In the top storey of an air shower's side case, an upright wall has to keep filtered air at 330 Pa out of the room where lamps and a stop button are wired. It stands on a deck and reaches a roof 479 mm higher; from the cabin face, the back wall's inner face is 224 mm back, and both deck and roof have a flange 20 mm high against that wall. In front, two removable panels meet at an upright joint and press their gaskets on a seat 12 mm back, up to 27.5 mm to either side of the joint, between the deck's rail, which ends 55 mm up, and the roof's rail, which begins at 330; the air's openings come within 25 mm of the joint on their side, and 250 cabins a year need one wall each. From 380 mm up, the roof's front steps forward to the cabin face; a separate plate, welded to the wall's wiring side, closes the pocket that this leaves before the wall, 13 mm deep and 98 high.

The wall needs little strength: 330 Pa × 0.21 × 0.48 m² is 33 N. What shapes it is the panel joint, which needs a seat just where the wall meets the front. So I fold the seat onto the wall.

The front flange is 56 mm wide, 28 to each side of the joint, which takes both gaskets, with 0.5 mm to spare at its free edge. Beside the wall, the fold's outer radius of 2 mm ends the flat 26 from the joint, 1.5 short of the gasket's edge; but the gasket is 9 mm wide with a round crown, which bears 23 from the joint, on the flat. The flange fills the height between the two rails with 0.2 mm of play at each end, so the seat carries on from one to the other. The wall itself stands at the flange's edge on the wiring side, clear of the air's openings.

Flanges of 20 mm at foot, top and back are welded to deck, roof and back wall. The back one stops 20 mm short at both ends, because the flanges of deck and roof already lie there. Beside these and the two rails, the wall's edge stands off by 1 mm; after coating, silicone closes these slits and the welded seams.

It is 1 mm DC01, laser cut and folded, and powder coated after welding, so the faces along the clean air don't rust.

The part in build123d (millimetres):

```python
"""Partition. Keeps the electrical bay out of the air stream; x runs back from the cabin face, y up from the deck, z from the wall toward the clean air."""

from build123d import *

WIDTH = 1240
HEIGHT = 2100
AISLE = 790
CASE = (WIDTH - AISLE) / 2
CEILING = 1980
T, TAB = 1.0, 20  # sheet of the cases and the lining, and its welding flanges
PLAY = 0.2  # between sheet edges that meet; sealed with silicone
REBATE = 12
RAIL = 56
SILL = 30
HIGH_JOINT = 1647
HIGH_DECK = HIGH_JOINT - RAIL / 2
HEAD_Z = CEILING - SILL
Z = Vector(0, 0, 1)


def outline(points, corners=()):
    """A closed sketch through the points; corners are (point, radius)."""
    with BuildSketch() as sketch:
        with BuildLine():
            Polyline(*points, close=True)
        make_face()
        for corner, radius in corners:
            fillet(sketch.vertices().sort_by_distance(Vector(corner))[0], radius)
    return sketch.sketch


def folded(points, t, radii=None):
    """Section of a folded sheet: one face runs through the points, the metal lies to its left. Inside radii are t unless given."""
    near = [Vector(p) for p in points]
    sides = [Z.cross(b - a).normalized() for a, b in zip(near, near[1:])]
    pairs = list(zip([sides[0], *sides], [*sides, sides[-1]]))
    far = [p + (a + b) * (t / (1 + a.dot(b))) for p, (a, b) in zip(near, pairs)]
    corners = []
    for k, r in enumerate(radii or [t] * (len(near) - 2), 1):
        outer, inner = (near[k], far[k]) if pairs[k][0].cross(pairs[k][1]).Z > 0 else (far[k], near[k])
        corners += [(outer, r + t), (inner, r)]
    return outline(near + far[::-1], corners)


def block(xs, ys, zs, mode=Mode.ADD):
    """A box between the limits."""
    with Locations((sum(xs) / 2, sum(ys) / 2, sum(zs) / 2)):
        Box(*(abs(b - a) for a, b in (xs, ys, zs)), mode=mode)


def flange(a, b, height, t=T, ears=0):
    """A flange folded up from a plate on z = 0. Its outer face runs from a to b, with the plate on the left; ears close the corners."""
    a, b = Vector(a), Vector(b)
    along = (b - a).normalized()
    side = Plane(b, x_dir=along.cross(Z), z_dir=-along)
    extrude(side * folded([(-3 * t, 0), (0, 0), (0, height)], t), (b - a).length, dir=-along)
    if ears:
        extrude(side.offset(-ears) * outline([(-t, 2 * t), (0, 2 * t), (0, height), (-t, height)]), (b - a).length + 2 * ears, dir=-along)


foot, bend = HIGH_DECK + T, 2 * T
top, front, back = HEIGHT - T - foot, REBATE + bend, CASE - T - bend
with BuildPart() as p:
    block((front, back), (bend, top - bend), (0, T))
    flange((front, 0), (back, 0), TAB)
    flange((back, top), (front, top), TAB)
    flange((CASE - T, TAB), (CASE - T, top - TAB), TAB)
    flange((REBATE, HEAD_Z - PLAY - foot), (REBATE, RAIL - T + PLAY), RAIL)

result = p.part
```
